- Pivot for the handle of a drive tray, which swings 50° for at least 500 swaps.
- Heights are from the tray's underside, which slides in a cage: nothing may stand below 0.
- Lower seat: a 3.1 mm hole through plastic up to 4.1, with a recess 4.8 mm across and 0.7 deep at the bottom.
- Upper seat: a 3.1 mm hole from 14.7 to 17.55. A cover closes it at 17.8.
- The handle has a 3.2 mm bore from 4.2 to 14.6, and bears on the pin over about 2 mm at each end.
- Worst side load from the handle: 235 N.
- Goes in from below through all three holes, and must then stay without glue.
- 100,000 a year, indoors.

Both seats carry the handle, so 235 N shears two sections of a 3 mm shank: 235 / (2 × 7.07) = 17 MPa. Low-carbon steel has plenty in hand, and the 3.1 mm seats leave no room for more.

At this volume I head it cold from wire. The shank slips through the lower hole by hand. Only a knurled neck, 3.2 mm across and ending inside the lower seat, presses 0.1 mm tight and holds the pin.

The head is 4.6 mm across and 0.7 mm high, flush in its recess, so the underside still slides. The pin is 17.5 mm long, which fills the upper seat and stays clear of the cover. Its last 0.7 mm tapers to 2.2 mm, to find the handle's bore and the upper hole. Zinc plating, 5 µm, keeps off rust.

The model, in FreeCAD:

```python
"""Lever pin."""

import FreeCAD as App
import Part
from FreeCAD import Vector

SILL_TOP = 3.8
LEVER_PIN_D = 3
LEVER_PIN_L = 17.5
HEAD_RIM, HEAD_H = 0.8, 0.7
KNURL = 0.2


def pin_profile(d, length):
    """Half the section of a flat-headed pin with a knurled neck and a long point, as (radius, height) from the head's face."""
    head, neck = d / 2 + HEAD_RIM, (d + KNURL) / 2
    return [(0, 0), (head - 0.2, 0), (head, 0.2), (head, HEAD_H), (neck, HEAD_H), (neck, SILL_TOP - 0.3), (d / 2, SILL_TOP),
            (d / 2, length - 0.7), (d / 2 - 0.4, length), (0, length)]


LEVER_PIN_PROFILE = pin_profile(LEVER_PIN_D, LEVER_PIN_L)

points = [Vector(r, 0, z) for r, z in LEVER_PIN_PROFILE]
section = Part.Face(Part.makePolygon(points + [points[0]]))
result = section.revolve(Vector(0, 0, 0), Vector(0, 0, 1), 360)
Part.show(result)
```
